- Middle of a toy fish's head: sits on the neck and carries brows, cheeks, eyes and back fin.
- Datum: the cheek axle, lying across. Brow axle: 8 mm above. Eye axle: 6.9 mm behind and 4 mm below. All are cross axles, 4.76 mm over the tips; the arms of cheek and eye axles are turned 30 degrees.
- Neck: the same section, upright, directly below. Its end must bear 4.6 mm under the datum; the next piece down it ends 13.6 mm under.
- Pieces on the cross axles leave 8.2 mm of width.
- Back fin: stands on an upright 3.2 mm bar, 8 mm in front. The bar's foot is 7.4 mm above the datum, and the fin's underside 14.2 mm above; the fin reaches 4.5 mm forward of the bar and needs a seat.
- Grip every shaft, release by hand. A 25 N thumb pushes the fin home.
- 100,000 a year.

All five shafts must be gripped and let go, so the block is springy ABS, 7.8 mm wide. The neck's socket is 8.8 mm deep and the neck bottoms in it, so weight does not rest on friction.

The three cross holes have two ribs each. Cheek and eye holes share one slot, and a curved window above the cheek hole leaves an arch that springs. The drawback is that an oversize axle in one of the pair loosens the other.

The fin's bar stands in a slit barrel whose two jaws spring. A rib in front rises to 14.2 mm and seats the fin. The barrel hangs on a web 5 mm high and 3.1 mm thick. At the block's face the thumb's lever is 4.3 mm: 25 × 4.3 = 108 N mm on 13 mm³, or 8 MPa.

The mould parts at mid width; slides form the neck's socket and the barrel's bore, which is cored below the bar.

The part in CadQuery (millimetres):

```python
"""Head block. Drawn from the side, about the cheek axle: x runs back and y up."""

import cadquery as cq
from math import cos, radians, sin, sqrt, tan

MODULE, PLAY = 8, 0.2
BEAM_W = 7.4
BEAM_T = MODULE - PLAY
AXLE_D, ARM, BAR_D = 4.76, 1.8, 3.2                  # cross axle, and bar
LEAD_IN, ROOT_R, WALL, DRAFT = 0.4, 0.4, 1.3, 0.6
EASE = 0.12
GRIP = 0.08
LAND, RIB_W, RIB_BACK, SLIT_W, FLOOR_T = 2.4, 1, 1, 1.1, 1
WINDOW = 4.25
OPEN = 4.6
HEADED = EYE_HINGE, HINGE = 2.6, 2.75                # how far a slot reaches that ends at a thin wall, in a curved head
HEAD_W, HEAD_ARC = 0.9, 30                           # that head: its width, and degrees to each side
DEEP_SLOT = (2.62, 2.62)                             # in a deep socket, whose draft widens it
CLIP_HINGE, CLIP_SLIT = 2.1, 3.5                     # clip for a bar: that reach, and how far its slit runs on behind the floor
POST_Y = -24
BELLY_Z = 30.5
CHEEK_Z = 64
NECK_Y = POST_Y + 2 * MODULE
NAPE_Z = BELLY_Z + 2 * MODULE
BEND = 30
EYE_Y, EYE_Z = NECK_Y + MODULE * cos(radians(BEND)), CHEEK_Z - MODULE * sin(radians(BEND))
LONG_L, NECK_Z = 4 * MODULE - PLAY, BELLY_Z - BEAM_T / 2 + FLOOR_T    # neck axle: its length, and the height of its foot; it bottoms in a socket at each end
HOLDER_Y, HOLDER_D, HOLDER_CAP_D, HOLDER_CORE_D = NECK_Y - MODULE, 5.6, 6.2, 2.2
HOLDER_Z0, HOLDER_WEB_Z, HOLDER_CAP_Z, HOLDER_Z1, BLADE_Z = 61.5, 67, 72.5, 76.6, 78.2
RIB_REACH, BEAD_D, BEAD_L, BEAD_Z = 4.5, 2.6, 9.5, 68.2
THROAT_D = 7.3
THROAT_H = 5
WEB_T = 1.3
BAR_SOCKET = 6
BAR_L = BAR_SOCKET + BEAM_T - FLOOR_T
HOLDER_SOCKET = BAR_L - BAR_SOCKET - (BLADE_Z - HOLDER_Z1)


def drafted(outline, height, draft=DRAFT):
    """Solid that rises from an outline and widens by the draft, or narrows if that is negative."""
    mouth = outline.offset2D(height * tan(radians(draft)), "intersection")[0]
    return cq.Solid.makeLoft([outline, mouth.moved(cq.Location((0, 0, height)))])


def curved_slot(radius, middle, width):
    """Outline of a slot with round ends that curves about the origin, HEAD_ARC to each side of its middle."""
    def at(r, angle):
        return r * cos(radians(angle)), r * sin(radians(angle))

    inner, outer = radius - width / 2, radius + width / 2
    start, end = middle - HEAD_ARC, middle + HEAD_ARC
    return (
        cq.Workplane()
        .moveTo(*at(outer, start))
        .threePointArc(at(outer, middle), at(outer, end))
        .tangentArcPoint(at(inner, end), relative=False)
        .threePointArc(at(inner, middle), at(inner, start))
        .tangentArcPoint(at(outer, start), relative=False)
        .close()
    )


def relief(slot, height):
    """Cutter for a socket's slot, which reaches so far to -x and +x. A curved head leaves a long, even hinge with no corner in it."""
    ends = [reach - HEAD_W / 2 if reach in HEADED else reach for reach in slot]
    cutter = (
        cq.Workplane(origin=((ends[1] - ends[0]) / 2, 0, 0))
        .rect(sum(ends), ARM + EASE)
        .extrude(height)
        .edges("|Z")
        .fillet(0.5)
    )
    for turn, reach, end in zip((180, 0), slot, ends):
        if reach in HEADED:
            cutter = cutter.union(curved_slot(end, turn, HEAD_W).extrude(height))
    return cutter


def socket(d, slot, depth=None, window=False):
    """Cutter for the socket of an axle or bar of d, along z from its floor; with no depth, for a hole that runs through both ways.
    The ribs stand at +-y on a straight land, and the mouth is drafted. slot: its reach to -x and +x;
    window: the ribs stand near the mouth, and the mould forms their backs through the wall."""
    land = LAND if depth else LAND / 2
    cutter = cq.Workplane().circle((d + EASE) / 2).extrude(land)
    if d == AXLE_D:
        arms = cq.Workplane().rect(MODULE, ARM + EASE).extrude(land)
        arms = arms.union(cq.Workplane().rect(ARM + EASE, MODULE).extrude(land))
        cutter = cutter.intersect(arms)
    cutter = cutter.union(relief(slot, land))
    if d == AXLE_D:
        root = ARM / 2 + EASE
        cutter = (
            cutter.edges("|Z")
            .edges(cq.selectors.BoxSelector((-root, -root, 0), (root, root, land)))
            .fillet(ROOT_R - EASE / 2)
        )
    outline = cutter.faces(">Z").wires().val()
    cutter = cutter.union(drafted(outline, (depth or MODULE) - land))

    rib_h = depth - RIB_BACK if window else land
    ribs = (
        cq.Workplane().rect(RIB_W, d + WALL).extrude(rib_h)
        .cut(cq.Workplane().circle((d - GRIP) / 2).extrude(rib_h))
    )
    cutter = cutter.cut(ribs)
    if window:
        cutter = cutter.union(cq.Workplane().rect(RIB_W, MODULE).extrude(depth - RIB_BACK - LAND))
    if not depth:
        cutter = cutter.mirror("XY", union=True)
    return cutter


def cross_hole(slot):
    """Cutter for a cross hole right through, about its middle."""
    return socket(AXLE_D, slot)


def clip(depth):
    """Cutter for the socket of a bar that is slit toward +x, so that its two jaws spring."""
    length = OPEN + BAR_D / 2 - PLAY
    slit = (
        cq.Workplane(origin=(OPEN - length / 2, 0, 0))
        .rect(length, SLIT_W)
        .extrude(-CLIP_SLIT)
        .edges("|Z")
        .fillet(0.5)
    )
    return socket(BAR_D, (CLIP_HINGE, OPEN), depth).union(slit)


def pockets():
    """Cutter that cores a beam from both faces, waisted to go between two holes."""
    r, y = BEAM_W / 2 - PLAY, BEAM_W / 2 - WALL
    x, waist = MODULE / 2 - sqrt(r ** 2 - y ** 2), MODULE / 2 - r
    outline = (
        cq.Workplane(origin=(0, 0, -BEAM_T / 2))
        .moveTo(-x, -y)
        .lineTo(x, -y)
        .threePointArc((waist, 0), (x, y))
        .lineTo(-x, y)
        .threePointArc((-waist, 0), (-x, -y))
        .close()
        .val()
    )
    pocket = cq.Workplane(obj=drafted(outline, (BEAM_T - WALL) / 2, -1))
    return pocket.union(pocket.mirror("XY"))


def bead(d, length):
    """A rod along x with round ends."""
    r, x = d / 2, (length - d) / 2
    k = r * sin(radians(45))
    return (
        cq.Workplane()
        .moveTo(-x - r, 0)
        .threePointArc((-x - k, k), (-x, r))
        .lineTo(x, r)
        .threePointArc((x + k, k), (x + r, 0))
        .close()
        .revolve(360, (0, 0, 0), (1, 0, 0))
    )


def holder_bore():
    """Cutter for the fin holder, in its place on the head block: a clip, over a cored barrel."""
    floor = HOLDER_Z1 - HOLDER_SOCKET
    core_h = floor - HOLDER_Z0 - WALL
    core = cq.Solid.makeCone(HOLDER_CORE_D / 2 - 0.1, HOLDER_CORE_D / 2, core_h, pnt=cq.Vector(0, 0, -core_h))
    return (
        clip(HOLDER_SOCKET)
        .union(core)
        .rotate((0, 0, 0), (1, 0, 0), -90)
        .translate((HOLDER_Y - NECK_Y, floor - CHEEK_Z, 0))
    )


eye, holder = cq.Vector(EYE_Y - NECK_Y, EYE_Z - CHEEK_Z, 0), HOLDER_Y - NECK_Y
base, floor = NAPE_Z + MODULE - BEAM_T / 2 - CHEEK_Z, NECK_Z + LONG_L - CHEEK_Z
z0, web, cap, z1, seat = (z - CHEEK_Z for z in (HOLDER_Z0, HOLDER_WEB_Z, HOLDER_CAP_Z, HOLDER_Z1, BLADE_Z))

block = (
    cq.Workplane()
    .moveTo(-BEAM_W / 2, base + THROAT_H)
    .lineTo(BEAM_W / 2, base + THROAT_H)
    .lineTo(BEAM_W / 2, MODULE)
    .threePointArc((0, MODULE + BEAM_W / 2), (-BEAM_W / 2, MODULE))
    .close()
    .extrude(BEAM_T / 2, both=True, taper=DRAFT)
)
# round neck
block = block.union(cq.Workplane("XZ", origin=(0, base, 0)).circle(THROAT_D / 2).extrude(-THROAT_H - WALL))
# ear for the eye axle
block = block.union(
    cq.Workplane(origin=eye * 0.6)
    .slot2D(0.8 * MODULE + BEAM_W - PLAY, BEAM_W - PLAY, -BEND)
    .extrude(BEAM_T / 2, both=True, taper=DRAFT)
)

# Fin holder: a barrel on a web, with a bead and the rib that seats the blade
barrel = (
    cq.Workplane(origin=(holder, 0, 0))
    .moveTo(0, z0)
    .lineTo(HOLDER_D / 2 - WALL, z0)
    .tangentArcPoint((HOLDER_D / 2, z0 + WALL), relative=False)
    .lineTo(HOLDER_D / 2, cap - 2)
    .lineTo(HOLDER_CAP_D / 2, cap)
    .lineTo(HOLDER_CAP_D / 2, z1)
    .lineTo(0, z1)
    .close()
    .revolve(360, (0, 0, 0), (0, 1, 0))
)
block = block.union(barrel)
block = block.union(
    cq.Workplane(origin=(holder / 2, z0 + 0.5, 0))
    .box(MODULE / 2, web - z0 - 0.5, 2.4 * WALL, centered=(True, False, True))
)
block = block.union(
    cq.Workplane(origin=(holder - RIB_REACH, cap - 2, 0))
    .box(RIB_REACH - HOLDER_D / 2 + LEAD_IN, seat - cap + 2, WEB_T, centered=(False, False, True))
)
block = block.union(
    bead(BEAD_D, BEAD_L)
    .rotate((0, 0, 0), (0, 0, 1), 90)
    .translate((holder - RIB_REACH + BEAD_D / 2 - 0.1, BEAD_Z - CHEEK_Z, 0))
)

block = block.cut(cross_hole((WINDOW, HINGE)).rotate((0, 0, 0), (0, 0, 1), 90).translate((0, MODULE, 0)))
block = block.cut(pockets().rotate((0, 0, 0), (0, 0, 1), -BEND).translate(eye * 0.5))
for place, turn, hinge in ((cq.Vector(0, 0, 0), -BEND, HINGE), (eye, 180 - BEND, EYE_HINGE)):    # cheek and eye share one slot
    block = block.cut(cross_hole((hinge, OPEN)).rotate((0, 0, 0), (0, 0, 1), turn).translate(place))

# window, which leaves an arch over the cheek axle that springs
arch = cq.Workplane(obj=drafted(curved_slot(WINDOW, 90, SLIT_W).val(), BEAM_T / 2))
block = block.cut(arch).cut(arch.mirror("XY"))

block = block.cut(
    socket(AXLE_D, DEEP_SLOT, floor - base, window=True)
    .rotate((0, 0, 0), (1, 0, 0), 90)
    .translate((0, floor, 0))
)
block = block.cut(holder_bore())

result = block
```
